This is the fixed platform that a small robot arm's turret turns on, 300 a year. Datum: its underside on the turning axis, x toward the motor.

- Three legs below, at 90, 180 and 270 degrees; two M3 screws each, 25 mm out, 14 mm to each side.
- A NEMA 17 motor hangs below at x = 38.3 (pilot 22, M3 on a 31 square). It slides 2 mm inward and 1 mm outward, and reaches 60 C.
- A 51105 thrust bearing (25 x 42 x 11) carries the turret's pulley, 56.8 across, whose underside is at 15 mm.
- An M6 bolt turns in two F686 bearings (6 x 13 x 5, flange 15 x 1).
- The home switch has two M2 screws, one above the other, 6.5 mm apart, centred at x = 31.5, y = 28.5, z = 15.8. The turret's tab, the striker, lies 24.5 to 27.3 mm up, reaches 53.4 mm out and needs a solid stop behind it.

Above 24.5 mm the rest of the turret sweeps a radius of 39.1 mm, and above 27 mm its motors sweep 68 mm. Load: 100 N down on the thrust bearing, 0.8 N m of tilt. Of the 100 N, 90 N come from a spring on the bolt, which presses the lower F686 up against the deck with the same 90 N.

The bearing height fixes the section: 15 − 11 leaves a 4 mm floor under the thrust bearing. Its washer lies loose in a 42.4 mm seat and centres itself on the balls. A hub 22 mm across and 8 mm high stands inside it and holds both F686 bearings back to back, 4 mm of each, with their flanges on the end faces. One reamed 12.97 mm bore therefore serves both.

The motor's heat calls for PETG. The deck prints on its underside, in finer layers for the sloping skirt that backs the socket wall.

The motor plate is 5.5 mm thick, with slotted pilot and countersunk slots for the 3 mm of travel. The socket wall is opened beside the inner motor screws, where less than one strand would remain. The top is at 14 mm, 1 mm under the pulley.

The switch post rises to 26 mm, just outside the 39.1 mm sweep but in the tab's path, and is itself the stop: the tab meets its top 26 − 24.5 = 1.5 mm. Its hood prints on support.

The model, in CadQuery:

```python
"""Deck."""

import math

import cadquery as cq

seat_d = 12.97
lead_in = 0.4
m2_clear = 2.4
m3_clear = 3.4
m2_head_room = 4.5
m3_head_room = 6.4
motor_sink_d, motor_head_room = 6.72, 7.2  # ISO 10642 M3
slip = 0.4
bearing_w = 5
flange_t = 1
seat_l = bearing_w - flange_t
thrust_d = 42
motor_w = 42.3
motor_holes = 31
motor_boss_d = 22
centres = 38.3
tension_slot, tension_shift = 3, 0.5  # each motor slides in slots: 2 toward its large pulley to fit the belt, and 1 away to tension it
leg_angles = (90, 180, 270)
leg_w = 38
deck_screw = (25, 14)
deck_r = 34.5
deck_t = 5.5
deck_h = 14
crown_r = 25
skirt_x = 26
deck_tip, deck_half, deck_bevel, socket_r, ledge_x = 60, 23, 3, 24.5, 45
socket_floor, socket_seat_h, deck_hub_d, deck_hub_h, socket_relief = 4, 8, 22, 2 * seat_l, 0.8
socket_gap_w, socket_gap_angle = 5, 37
post_x, post_y, post_t, post_h, post_sink = (28, 40.4), 28.5, 5.5, 26, 1.6  # the striker meets the post 1.9 degrees past home
hood_x, hood_t = (33, 36), 3.2
post_switch = (31.5, 15.8)  # middle of the switch's two screws
motor_grip = 4
switch_w = 5.8
switch_holes = 6.5


def both_sides(half):
    """Corners that are symmetric about x, from their half on +y."""
    return [*half, *((x, -y) for x, y in reversed(half))]


def outline(corners, plane="XY", offset=0):
    """A sketch of one polygon."""
    return cq.Workplane(plane).workplane(offset=offset).polyline(corners).close()


def turned(corners):
    """A solid of revolution about z, from its (r, z) corners."""
    return outline(corners, "XZ").revolve(360, (0, 0, 0), (0, 1, 0))


def bore(d, z0, z1, low=lead_in, high=lead_in):
    """The room of a bore along z, with a lead-in at each end."""
    return turned([(0, z0), (d / 2 + low, z0), (d / 2, z0 + low), (d / 2, z1 - high), (d / 2 + high, z1), (0, z1)])


def motor_slot(above):
    """The room of a countersunk slot along x, for a motor screw whose head ends at the origin."""
    start = (-tension_shift, 0, 0)
    room = (
        cq.Workplane("XY", origin=start)
        .slot2D(tension_slot + motor_sink_d, motor_sink_d)
        .workplane(offset=(m3_clear - motor_sink_d) / 2)
        .slot2D(tension_slot + m3_clear, m3_clear)
        .loft()
    )
    for amount, width in ((above, motor_head_room), (-motor_grip, m3_clear)):
        room = room.union(cq.Workplane("XY", origin=start).slot2D(tension_slot + width, width).extrude(amount))
    return room


motor_corners = [(x * motor_holes / 2, y * motor_holes / 2) for x in (-1, 1) for y in (-1, 1)]
deck_screws = [
    (
        deck_screw[0] * math.cos(a) - s * deck_screw[1] * math.sin(a),
        deck_screw[0] * math.sin(a) + s * deck_screw[1] * math.cos(a),
    )
    for a in map(math.radians, leg_angles)
    for s in (-1, 1)
]
switch_screws = [(-switch_holes / 2, 0), (switch_holes / 2, 0)]
post_back = cq.Plane(origin=(post_switch[0], post_y + post_t, post_switch[1]), xDir=(0, 0, 1), normal=(0, 1, 0))

flat, thrust_seat_r = leg_w / 2, (thrust_d + slip) / 2
skirt = both_sides([(skirt_x, deck_half), (flat, deck_r), (-flat, deck_r), (-deck_r, flat)])
crown = [(x * crown_r / deck_r, y * crown_r / deck_r) for x, y in skirt]
overhang = both_sides([(deck_tip, deck_half - deck_bevel), (deck_tip - deck_bevel, deck_half), (0, deck_half)])
ledge = [(flat, 0), (ledge_x, 0), (ledge_x, deck_r - deck_bevel), (ledge_x - deck_bevel, deck_r), (flat, deck_r)]
ramp = [(deck_r, deck_t - deck_bevel), (deck_r, deck_t), (deck_r - deck_bevel, deck_t)]
hood = [(post_x[0], post_y), *((x, post_y - switch_w) for x in hood_x), (post_x[1], post_y)]
socket = [(deck_hub_d / 2, socket_floor), (thrust_seat_r, socket_floor), (thrust_seat_r, socket_seat_h), (thrust_seat_r + socket_relief, socket_seat_h + socket_relief),
          (thrust_seat_r + socket_relief, deck_h), (0, deck_h), (0, deck_hub_h), (deck_hub_d / 2, deck_hub_h)]
hood[-1] = (hood_x[1], post_y)

deck = (
    outline(overhang)
    .extrude(deck_t)
    .faces(">Z")
    .edges()
    .filter(lambda e: e.Center().x > deck_tip - deck_bevel + 1)
    .chamfer(deck_bevel)
)
deck = (
    deck.union(outline(ledge).extrude(deck_t))
    .cut(outline(ramp, "YZ", flat).extrude(post_x[0] - flat))
    .union(outline(skirt).extrude(deck_t))
    .union(outline(skirt, offset=deck_t).workplane(offset=deck_h - deck_t).polyline(crown).close().loft())
    .cut(cq.Workplane("XY", origin=(centres, 0, deck_t)).rect(motor_w, motor_w - 2).extrude(deck_h))
    .union(cq.Workplane("XY").circle(socket_r).extrude(deck_h))
    .cut(turned(socket))  # the 51105 housing washer lies loose in this seat and centres itself on its balls
    .cut(bore(seat_d, 0, deck_hub_h))
)

# NEMA 17 pilot and holes, slotted to tension the belt
pilot_d = motor_boss_d + 0.6
deck = deck.cut(
    cq.Workplane("XY", origin=(centres - tension_shift, 0, 0)).slot2D(tension_slot + pilot_d, pilot_d).extrude(deck_t)
)
for x, y in motor_corners:
    deck = deck.cut(motor_slot(deck_h).translate((centres + x, y, motor_grip)))

# opens the socket's wall where the inner motor screws leave less than a strand
gap = cq.Workplane("XY", origin=(thrust_seat_r, 0, socket_seat_h)).rect(socket_gap_w, socket_gap_w).extrude(deck_h)
for side in (-1, 1):
    deck = deck.cut(gap.rotate((0, 0, 0), (0, 0, 1), side * socket_gap_angle))

deck = (
    deck.copyWorkplane(cq.Workplane("XY", origin=(0, 0, deck_h)))
    .pushPoints(deck_screws)
    .cboreHole(m3_clear, m3_head_room, deck_h - socket_floor, deck_h)
)

# post of the base's home switch
post = cq.Workplane("XY", origin=(post_x[0], post_y, 0)).box(post_x[1] - post_x[0], post_t, post_h, centered=False)
deck = deck.union(post).union(outline(hood, offset=post_h).extrude(-hood_t))
deck = (
    deck.copyWorkplane(cq.Workplane(post_back))
    .pushPoints(switch_screws)
    .cboreHole(m2_clear, m2_head_room, post_sink, post_t)
)

result = deck
```
